One upright plate carries the reducer and motor of a rail cart, about 140 kg, and takes their torque, 2.7 kN m at peak.

Datum: the driven axle; x toward the cart's middle, y up.
- Cross members with flat backs at x = -370 and 530, from y = 193 to 493.
- Underside of a hatch ledge at y = 481.
- Reducer flange: M16 bolts at x = -60, 70, 200 and 330, 12 mm dowels at x = 5 and 265, all at y = 162.
- The reducer's cover passes under the plate and reaches up to y = 125.
- A spanner must get to a nut at x = -148, y = 135, 260 mm behind the plate.
- The reducer's shaft must line up with the wheel shafts after the frame has been welded.
- 60 a year.

The plate spans the 900 mm bay and meets each cross member over 250 mm. Its top edge, at y = 463, stays 18 mm under the ledge. The lower edge drops to y = 135 only where the reducer hangs, 10 mm clear of its cover. In front of x = -95 it stays up at 213, which leaves the way to the nut open.

At 2.7 kN m the two dowels, 260 mm apart, carry 10.4 kN each, or 92 MPa of shear, even without the friction under the bolts. The plate is 20 mm S235, laser-cut.

Holes cut beforehand would move with the welding. They are drilled and reamed on the finished frame, with the reducer lined up to the wheel shafts: 18.5 mm for the bolts, 12 mm for the dowels.

The model, in CadQuery:

```python
"""Drive plate. It spans the drive bay and carries the reducer. Its origin is on the driven axle."""

import cadquery as cq

TREAD_D = 350
FLANGE_H = 20
WHEELBASE = 4600
DECK_H = 680
DECK_T = 12
RAIL_Z = FLANGE_H
AXLE_Y, AXLE_Z = WHEELBASE / 2, RAIL_Z + TREAD_D / 2
DECK_Z = RAIL_Z + DECK_H
UNDER_Z = DECK_Z - DECK_T
SIDES = (-1, 1)
CROSS_H = 300
CROSS_T = 10
BAY = 900  # clear length of the battery bay and of the two end bays
STIFFENER_L = 645
CROSS_PITCH = STIFFENER_L + CROSS_T
BAY_Y = BAY / 2 + 2 * CROSS_PITCH + CROSS_T + BAY / 2  # middle of an end bay
CASE_R = 125
EAR_FROM = -95
EAR_TO = 365
EAR_BOLT_Y = 162
EAR_BOLT_XS = (-60, 70, 200, 330)
EAR_DOWEL = 12
EAR_DOWEL_XS = (5, 265)
EAR_HOLE = 18.5  # coarse series
DRIVE_PLATE_T, DRIVE_PLATE_Z = 20, AXLE_Z + CASE_R + 10

EAR_BOLTS = [(x, EAR_BOLT_Y) for x in EAR_BOLT_XS]
EAR_DOWELS = [(x, EAR_BOLT_Y) for x in EAR_DOWEL_XS]

front, back = [AXLE_Y - BAY_Y + s * BAY / 2 for s in SIDES]
top, knee, foot = UNDER_Z - 30 - AXLE_Z, UNDER_Z - CROSS_H + 20 - AXLE_Z, DRIVE_PLATE_Z - AXLE_Z
plate = (  # cut away in front for the spanner at the housing's nut
    cq.Workplane("XY")
    .polyline([(front, top), (front, knee), (EAR_FROM, knee), (EAR_FROM, foot), (EAR_TO + 20, foot), (back, knee), (back, top)])
    .close()
    .extrude(DRIVE_PLATE_T)
    .edges("|Z")
    .edges(cq.selectors.NearestToPointSelector((EAR_FROM, knee, DRIVE_PLATE_T / 2)))
    .fillet(30)
    .faces(">Z")
    .workplane(origin=(0, 0, 0))
    .pushPoints(EAR_BOLTS)
    .hole(EAR_HOLE)
    .faces(">Z")
    .workplane(origin=(0, 0, 0))
    .pushPoints(EAR_DOWELS)
    .hole(EAR_DOWEL)
)

result = plate
```
